Three of these pins in each robot joint, 4,500 a year, carry the output planets, each on a needle bearing of 4 mm bore without an inner ring, 8 mm long, under up to 625 N in grease. In front, the carrier has a 4.00 mm reamed hole, 4.8 mm deep from its face, with a counterbore of 6.2 mm, 0.8 mm deep; a back plate 2.5 mm thick with a 3 mm hole lies 9.8 mm behind that face and must seat on the carrier's posts, not on the pin. Between them run a 9 mm wide planet and two hard washers of 4.1 mm bore, one of which lies flat on the carrier's face.

The needles roll directly on the pin, so it must be as hard as a bearing ring: 100Cr6, turned, hardened through and ground.

Held at both ends, and with the 625 N taken as a point load, the 4 mm journal sees 625 x 6.15 x 5.7 / 11.85 = 1,850 Nmm, or about 295 MPa. Held only in the carrier it would see nearly twice that.

The front seat is 4.02 mm across and 3 mm long, a 0.02 mm press. A 6 mm collar stops on the counterbore's floor and so sets the depth without a gauge. It is 0.7 mm thick, so it stays 0.1 mm under the face and the washer lies flat. The rear end steps down to 2.98 mm, and its shoulder stops 0.1 mm short of the back plate, which can then seat on the posts.

The part in build123d (millimetres):

```python
"""Output planet pin, front end up, with z = 0 at its rear end; the carrier's face is then at z = 12.2.

Names that end in _Z are heights above the joint's rear face."""

from build123d import *

LEAD = 0.3
PRESS = 0.02
WIDE = 9
END_PLAY = 0.1
WASHER_T = 0.3
AXLE_D = 4
AXLE_END_D = 3
AXLE_SEAT_L = 3
AXLE_COLLAR_D = 6
NEEDLE_JOURNAL = AXLE_D
STOP_DEPTH = 0.8
CARRIER_FACE_Z = 73
BACK_PLATE_T = 2.5
STANDS_OFF = WASHER_T + END_PLAY
WIDE_Z = CARRIER_FACE_Z - STANDS_OFF - WIDE
POST_Z = WIDE_Z - STANDS_OFF
BACK_PLATE_Z = POST_Z - BACK_PLATE_T


class Turned:
    """A turned shape: its outside and its bore from rear to front, as (diameter, height) or (diameter, height, chamfer).

    It keeps them as (radius, z) with the chamfers cut, and with z = 0 at its lowest face, which stands at self.base."""

    def __init__(self, outside, bore=None):
        self.base, self.length = outside[0][1], outside[-1][1] - outside[0][1]
        bore = bore or [(0, outside[0][1]), (0, outside[-1][1])]
        loop = [(Vector(c[0] / 2, c[1] - self.base), c[2] if len(c) > 2 else 0) for c in outside + bore[::-1]]
        cut = []
        for k, (corner, size) in enumerate(loop):
            beside = (loop[k - 1][0], loop[(k + 1) % len(loop)][0])
            cut.append([corner + (p - corner).normalized() * size for p in beside] if size else [corner])
        self.outside = [(p.X, p.Y) for some in cut[:len(outside)] for p in some]
        self.bore = [(p.X, p.Y) for some in cut[len(outside):] for p in some][::-1]

    def section(self):
        with BuildSketch(Plane.XZ) as half:
            with BuildLine():
                Polyline(*self.outside, *self.bore[::-1], close=True)
            make_face()
        return half.sketch


RACE_Z, AXLE_SEAT_Z = (POST_Z + END_PLAY, CARRIER_FACE_Z + END_PLAY), CARRIER_FACE_Z + STOP_DEPTH
OUTPUT_AXLE = Turned(
    [(AXLE_END_D - PRESS, BACK_PLATE_Z + END_PLAY, LEAD), (AXLE_END_D - PRESS, RACE_Z[0]), (NEEDLE_JOURNAL, RACE_Z[0]), (NEEDLE_JOURNAL, RACE_Z[1]),
     (AXLE_COLLAR_D, RACE_Z[1]), (AXLE_COLLAR_D, AXLE_SEAT_Z), (AXLE_D + PRESS, AXLE_SEAT_Z), (AXLE_D + PRESS, AXLE_SEAT_Z + AXLE_SEAT_L, LEAD)])

with BuildPart() as pin:
    revolve(OUTPUT_AXLE.section(), Axis.Z)

result = pin.part
```
